A clear plastic pane, 4 mm thick, keeps hands out of a forklift's mast. On its own it would bend into the moving parts; it needs a backing that leaves the view free.

Datum: centre-line, underside of the lamp beam above; depths from the pane's front face.
- Pane: 670 wide, from 6 to 170 below the beam.
- Fixing: four M6 threaded bosses at ±313, 30 and 114 down.
- A moving cross-bar passes 19 ahead of the pane.
- A hand may lean with 200 N on the middle of any edge.
- A switch hangs from the beam between 32 and 88 to one side, 22 deep with its screws.
- The deck hides everything lower than 138 down; the mast's rails already block the view beyond 287 from the centre.
- Indoors, 300 a year.

Stiffness in a thin space sets this piece. I cut a ring of 12 mm S355 plate with the pane's outline, 670 x 164, which leaves 7 mm to the moving bar.

The bars are wide only where they cost no view: 30 mm below, behind the deck, and 44 at the sides, mostly in line with the rails, where the four 6.6 mm screw holes are. The upper bar is only 14 wide. With 200 N at its middle a straight bar bends by 200 x 626³ / (48 x 210,000 x 2,016) = 2.4 mm. The way round the switch adds to that, but 7 are free. An 8 mm plate would bend by over 8 and leave little of its 11.

A notch clears the switch by 4 mm, and the upper bar runs round it at its full 14 mm. One laser cut gives the whole shape with no welds to warp it. Edges are broken and the ring is powder-coated.

CAD program (CadQuery, mm):

```python
"""Pane frame, drawn flat: x from the centre-line, y up from the ground (the beam's underside is at y = 1086), z from the face toward the moving bar back to the pane, whose front face is at z = 12."""

import cadquery as cq

CLEAR = {3: 3.4, 4: 4.5, 5: 5.5, 6: 6.6, 8: 9, 10: 11, 12: 13.5, 16: 17.5, 20: 22}
FRONT = 680
TIE_T = 20
PANE_HALF = 335
PANE_Z = (916, 1080)
PANE_SCREWS = [(313, 972), (313, 1056)]
PANE_FRAME_T, PANE_FRAME_W = 12, (30, 44, 14)  # thickness; widths of the lower, side and upper bars
BEAM_Z = (1086, 1208)
TIE_MID = FRONT + TIE_T / 2


def frame(u0, u1, v0, v1, radius):
    """A rounded rectangular plate between its edges, as thick as the pane frame."""
    return (
        cq.Workplane("XY")
        .box(u1 - u0, v1 - v0, PANE_FRAME_T, centered=False)
        .edges("|Z")
        .fillet(radius)
        .translate((u0, v0, 0))
    )


def paired(*corners):
    """Corners or places on the right, and their mirror images on the left."""
    return [*corners, *[(-corner[0], *corner[1:]) for corner in reversed(corners)]]


LIMIT_SCREWS = [(40, TIE_MID), (80, TIE_MID)]


def limit_notch(margin):
    """Room for the limit switch in the pane and its frame."""
    (left, _), (right, _) = LIMIT_SCREWS
    return frame(left - 12 - margin, right + 12 + margin, BEAM_Z[0] - 26 - margin, BEAM_Z[0] + 30, 4 + margin)


def make_pane_frame():
    (low, high), (lower, side, upper) = PANE_Z, PANE_FRAME_W
    window = frame(side - PANE_HALF, PANE_HALF - side, low + lower, high - upper, 6).cut(limit_notch(upper))
    return (  # backs the pane along all four edges, so that a hand can't bend it into the inner mast
        frame(-PANE_HALF, PANE_HALF, low, high, 10)
        .cut(window)
        .cut(limit_notch(0))
        .pushPoints(paired(*PANE_SCREWS))
        .circle(CLEAR[6] / 2)
        .cutThruAll()
    )


result = make_pane_frame()
```
